Two covers on a floating drone are opened daily by people with wet hands. This piece holds a cover shut and frees it by hand, without tools.

Take the hull's skin as z = 0 and the axis of a closed M3 rivet nut as the datum. The nut's head is 8 mm in diameter and 0.8 high; its thread starts 4 mm down and ends 11.8 mm down. The cover's straight edge is 5 mm from the axis. The cover's rim is 2.2 thick and lies on soft foam, which reaches 5 mm inward from the edge. The rim's top is at 5.2 with the foam free, and must end at 4.2.

The load is the foam's push and careless thumbs. Salt water, -10 to 38 °C. Each aircraft takes 14, so 1,400 a year.

A small lever that turns on the nut's head does the job, with a screw set to a light drag and locked. It is printed in PA12, standing on its hub. The ramp faces straight down, so a plain two-part mould would release the shape, but 1,400 a year doesn't call for a mould.

The nose reaches 11.5 mm from the axis, 6.5 mm over the rim, so it presses right above the foam. Its flat underside is at 4.2. Ahead of the flat, an 18 degree ramp climbs 1.3 mm to the nose's leading edge. The rim has to go down by 1.0 mm, so the nose can start on a free gasket and ride up.

The hub is 8.6 mm in diameter. Turned aside, it clears the cover's edge by 0.7 mm, and the cover lifts straight off.

The screw's head sits in a 5.9 mm counterbore, 2.8 deep, which leaves 1.35 mm of wall round it. The nose is 3.8 mm thick over its flat, and 2.5 at the ramp's thin end.

The model, in FreeCAD:

```python
"""Cover clip. A quarter-turn lever on the head of a rivet nut. Turned clockwise, its nose rides up over the cover's rim; its screw is set to a light drag, and locked."""

import math
import FreeCAD as App
import Part
from FreeCAD import Vector

COVER_T = 2.2
GASKET_SHUT = 2
CLIP_D = 8.6
CLIP_H = 8
CLIP_REACH = 11.5
CLIP_NOSE_D = 5.6
CLIP_SINK = 2.8
CLIP_RAMP, CLIP_LAND = 18, 1.2  # the slope under a nose, and how far past its middle the flat begins
RIVET_HEAD = (8, 0.8)

under = GASKET_SHUT + COVER_T
nose = CLIP_REACH - CLIP_NOSE_D / 2
taper = math.asin((CLIP_D - CLIP_NOSE_D) / 2 / nose)
flank = [(x + d / 2 * math.sin(taper), d / 2 * math.cos(taper)) for x, d in ((0, CLIP_D), (nose, CLIP_NOSE_D))]
a, b = [Vector(x, -y, under) for x, y in flank]
d, c = [Vector(x, y, under) for x, y in flank]
outline = Part.Wire([
    Part.LineSegment(a, b).toShape(),
    Part.Arc(b, Vector(CLIP_REACH, 0, under), c).toShape(),
    Part.LineSegment(c, d).toShape(),
    Part.LineSegment(d, a).toShape(),
])
clip = Part.Face(outline).extrude(Vector(0, 0, CLIP_H - under))

# the ramp meets the cover while the gasket is still free
ramp = Part.Face(Part.makePolygon([
    Vector(0, CLIP_LAND, under),
    Vector(0, -CLIP_D, under + (CLIP_D + CLIP_LAND) * math.tan(math.radians(CLIP_RAMP))),
    Vector(0, -CLIP_D, under),
    Vector(0, CLIP_LAND, under),
]))
clip = clip.cut(ramp.extrude(Vector(2 * CLIP_REACH, 0, 0)))

hub = Part.makeCylinder(CLIP_D / 2, CLIP_H - RIVET_HEAD[1], Vector(0, 0, RIVET_HEAD[1]))
clip = clip.fuse(hub).removeSplitter()
clip = clip.cut(Part.makeCylinder(3.3 / 2, CLIP_H))
clip = clip.cut(Part.makeCylinder(5.9 / 2, CLIP_SINK, Vector(0, 0, CLIP_H - CLIP_SINK)))

result = clip.removeSplitter()
Part.show(result)
```
